Requirements for the load fork of a 1:20 forklift; each truck has two, so 40,000 a year. Heights are above the desk with the carriage fully down.
- Mounts on the front of an ABS carriage plate, 2.6 mm thick. It has two 2.75 mm holes, at heights 7.8 and 23.3, open at the back. The plate's upper bar ends at height 27.4 and can be hooked over.
- The underside must come within 5 mm of the desk, without touching it.
- Reaches about 50 mm forward from the plate, at most 55, and looks like a forged fork with a thin tip.
- Carries half of a 20 g load. A finger also lifts the carriage by it, with up to 3 N at the tip.
- The finger raises the fork's weight too, so keep it light.
- Yellow-orange, indoors.

A thin blade with 3 N at its tip settles the material. Its heel is 6.5 mm wide and 2 mm thick, with the tip 47.6 mm ahead: 3 x 47.6 / 4.3 mm³ = 33 MPa. That is close to what ABS can bear and easy for zinc, so I take die-cast zinc, painted, and keep it slim.

The blade's underside sits 3.8 mm above the desk. Over the last 22 mm it rises, to leave a tip 1 mm thick, and the sides draw in over the last 7 mm.

The upright ends in a hook 1.8 mm thick that lies over the carriage's upper bar. Two 2.5 mm pegs pass through the plate. Their ends are cored 1.2 mm, so they can be spun over with little force, which spares the ABS.

The fork is cast on its side, so the whole L-shaped outline lies in the die. One slide cores the pegs. It is symmetrical, and serves left and right.

CAD program (CadQuery, mm):

```python
"""Fork. x runs forward, and the plate's front is at 28.9. z is 5.7 more than the height above the desk with the carriage fully down."""

import cadquery as cq

FINE = 0.6
STAKE_RIM = 0.5
STAKE_H = 0.7
HOLLOW_PEG = (2.5, 1.2)  # peg and core; the cored end is spun over with about 150 N
PLATE_X = (26.3, 28.9)
FORK_W = 6.5
FORK_T = 2
FORK_Z = 9.5
FORK_TIP = 78.7
FORK_TAPER = 22
BARS_Z = [(10, 17), (25, 33)]
FORK_PEGS = (13.5, 29)

(x0, x1), top, hook = PLATE_X, FORK_Z + FORK_T, BARS_Z[1][1] + 0.15
back = x1 + FORK_T + 0.2

fork = (
    cq.Workplane("XZ")
    .moveTo(x1 + 1.5, FORK_Z)
    .lineTo(FORK_TIP - FORK_TAPER, FORK_Z)
    .lineTo(FORK_TIP, top - 1)
    .lineTo(FORK_TIP, top)
    .lineTo(back + 1, top)
    .tangentArcPoint((back, top + 1), relative=False)
    .lineTo(back, hook + 0.8)
    .tangentArcPoint((back - 1, hook + 1.8), relative=False)
    .lineTo(x0 + 0.2, hook + 1.8)
    .lineTo(x0 + 0.2, hook)
    .lineTo(x1, hook)
    .lineTo(x1, FORK_Z + 1.5)
    .tangentArcPoint((x1 + 1.5, FORK_Z), relative=False)
    .close()
    .extrude(FORK_W / 2, taper=FINE)
    .mirror("XZ", union=True)
)

plan = (
    cq.Workplane("XY")
    .polyline([
        (x0, -FORK_W),
        (FORK_TIP - FORK_TAPER, -FORK_W),
        (FORK_TIP - 0.1, -1.6),
        (FORK_TIP - 0.1, 1.6),
        (FORK_TIP - FORK_TAPER, FORK_W),
        (x0, FORK_W),
    ])
    .close()
    .extrude(40)
    .edges("|Z and >X")
    .fillet(1.5)
)
fork = fork.intersect(plan)

# Pegs through the plate, with their heads as spun over. They are cast straight, without heads, and then stand out 1.6 behind the plate,
# with the core as deep in the plate as here
d, bore = HOLLOW_PEG
head = d + 2 * STAKE_RIM
seat, tip = x1 + 0.05, x0 - STAKE_H

pegs = (
    cq.Workplane("ZY", origin=(seat, 0, 0))
    .pushPoints([(z, 0) for z in FORK_PEGS])
    .circle(d / 2)
    .extrude(seat - tip, taper=0.5)
)
heads = (
    cq.Workplane("ZY", origin=(x0, 0, 0))
    .pushPoints([(z, 0) for z in FORK_PEGS])
    .circle(head / 2)
    .extrude(STAKE_H, taper=10)
)
bores = (
    cq.Workplane("YZ", origin=(tip, 0, 0))
    .pushPoints([(0, z) for z in FORK_PEGS])
    .circle(bore / 2)
    .extrude(2 * STAKE_H, taper=0.5)
)

result = fork.union(pegs).union(heads).cut(bores)
```
